Please design the front end shield of a 12.5 kg electric motor that hangs from this piece alone. Stations are from the mounting face, positive into the motor.

Driven machine: flange 200 mm across, four 12 mm holes on a 165 mm circle at 45 degrees, spigot 130 j6 standing 3.5 mm forward.

Motor frame: front face at 22, bore 116, and three M6 threads on a 67.5 mm radius, at the top and at 120 degrees either way. Nothing of their bolts may stand in front of the mounting face.

Bearing: 52 outside, from 12 to 27. Shaft seal: 40 outside, from 3 to 10. The winding starts at 35.

The bearing loads its seat with 770 N sideways and up to 215 N forward, and the shield runs some 60 K above room temperature. The bearing's ring must stay tight when hot. The motor gets hosed down. We need 30,000 a year.

The hot, loaded bearing seat decides the material. Cast iron grows much like bearing steel, while an aluminium seat of 52 mm would open by about 0.03 mm at 60 K.

The shield is sand-cast face down, turned in two set-ups, then drilled and spot-faced. That asks for thick, even sections: the web is a little over 6 mm, the hub's wall 6 and the flange 10.

A floor at station 12 stops the bearing's outer ring and takes the forward push. A register of 115.98 mm, 5 long, centres the shield in the frame's bore.

The frame's bolts lie at 67.5 mm, just outside the spigot's 65 mm radius. Each gets a pocket with its seat 10 mm deep, so a 4 mm head on a spring washer stays behind the face. The pocket breaks the spigot's edge, so the spigot's ring bends inward round it and keeps a wall there. The front is recessed inside the spigot, which leaves less metal to cast.

The model, in OpenSCAD:

```openscad
// Flange shield. Z runs from the mounting face into the motor, and X points to the motor's top.

$fn = 96;
FINE = 192; // facets of the large turned faces

FRAME_AT = 22;
FRONT_BEARING_AT = 12;
FLANGE_D = 200;
FLANGE_T = 10;
FLANGE_PCD = 165;
FLANGE_HOLE = 12;
SPIGOT_D = 130;
SPIGOT_H = 3.5;
RECESS_D = 121;
HUB_FACE = 3;
HUB_END = 28;
POCKET_D = 19;
POCKET_DEPTH = 10;
POCKET_WALL = 4.5;
SPOTFACE_D = 16;
BOSS_D = 15;
TUBE_R = 63;
FRONT_BORE_D = 116;
BOLT_R = 67.5;
FRONT_REGISTER_D = FRONT_BORE_D - 0.02;
REGISTER_L = 5;
BEARING_D = 52;
SEAL_D = 40;
SEAL_LEAD = [0.4, 1];
CLEAR = 6.6; // M6

seal = SEAL_D / 2;
seat = BEARING_D / 2;
register = FRONT_REGISTER_D / 2;
spigot = SPIGOT_D / 2;
rim = FLANGE_D / 2;
lip = FRAME_AT + REGISTER_L;
boss = POCKET_D / 2 + POCKET_WALL;

function xy(p) = [p[0], p[1]];
function unit(v) = v / norm(v);

// The arc of radius r that rounds corner p between its neighbours a and b.
function fillet(a, p, b, r) =
    let (
        u = unit(a - p),
        v = unit(b - p),
        half = acos(u * v) / 2,
        centre = p + unit(u + v) * r / sin(half),
        first = p + u * r / tan(half) - centre,
        start = atan2(first[1], first[0]),
        sweep = sign(cross(-u, v)) * (180 - 2 * half),
        steps = max(2, ceil(abs(sweep) / 10))
    )
    [for (i = [0 : steps])
        let (angle = start + sweep * i / steps)
        centre + r * [cos(angle), sin(angle)]];

// An outline through points [x, y] or [x, y, corner radius].
function outline(points) =
    let (n = len(points))
    [for (i = [0 : n - 1])
        each len(points[i]) == 2
            ? [points[i]]
            : fillet(xy(points[(i + n - 1) % n]), xy(points[i]), xy(points[(i + 1) % n]), points[i][2])];

// A solid about Z through points [r, z] or [r, z, corner radius].
module turned(points) {
    rotate_extrude() polygon(outline(points));
}

module pocket() {
    turned([
        [0, -7], [POCKET_D / 2 + 0.3, -7],
        [POCKET_D / 2 - 0.3, POCKET_DEPTH - 2, 1], [0, POCKET_DEPTH - 2]
    ]);
}

// The children at each of the three bolts.
module at_bolts() {
    for (angle = [0, 120, 240])
        rotate(angle) translate([BOLT_R, 0, 0]) children();
}

module shield() {
    turned([
        [seal, HUB_FACE + SEAL_LEAD[1]], [seal + SEAL_LEAD[0], HUB_FACE], [24, HUB_FACE], [25.5, 6.5, 2],
        [RECESS_D / 2 - 1.5, 9.5, 4], [RECESS_D / 2, -SPIGOT_H],
        [spigot - 0.5, -SPIGOT_H], [spigot, 0.5 - SPIGOT_H], [spigot, 0],
        [rim - 0.5, 0], [rim, 0.5], [rim, FLANGE_T],
        [66, FLANGE_T, 3], [TUBE_R + 1, FRAME_AT], [register, FRAME_AT],
        [register, lip - 0.5], [register - 0.5, lip], [53.5, lip],
        [53, 15.5, 3], [33, 13.5, 3], [32, HUB_END], [seat + 0.5, HUB_END], [seat, HUB_END - 0.5],
        [seat, FRONT_BEARING_AT], [seal, FRONT_BEARING_AT]
    ], $fn = FINE);
}

// the spigot's ring runs round each bolt pocket
module pocket_rings() {
    intersection() {
        cylinder(r = spigot - 1, h = 4 * POCKET_DEPTH, center = true, $fn = FINE);
        at_bolts() turned([
            [0, -SPIGOT_H], [boss, -SPIGOT_H], [boss + 0.5, POCKET_DEPTH], [0, POCKET_DEPTH]
        ]);
    }
}

module bolt_boss() {
    turned([
        [0, 1], [boss, 1], [boss - 0.4, POCKET_DEPTH + 3, 3], [BOSS_D / 2, FRAME_AT], [0, FRAME_AT]
    ]);
}

module bolt_cut() {
    pocket();
    cylinder(d = SPOTFACE_D, h = POCKET_DEPTH);
    cylinder(d = CLEAR, h = 4 * HUB_END, center = true);
}

module flange_holes() {
    for (angle = [45 : 90 : 315])
        rotate(angle) translate([FLANGE_PCD / 2, 0, 0])
            cylinder(d = FLANGE_HOLE, h = 4 * HUB_END, center = true);
}

difference() {
    union() {
        shield();
        pocket_rings();
        at_bolts() bolt_boss();
    }
    at_bolts() bolt_cut();
    flange_holes();
}
```
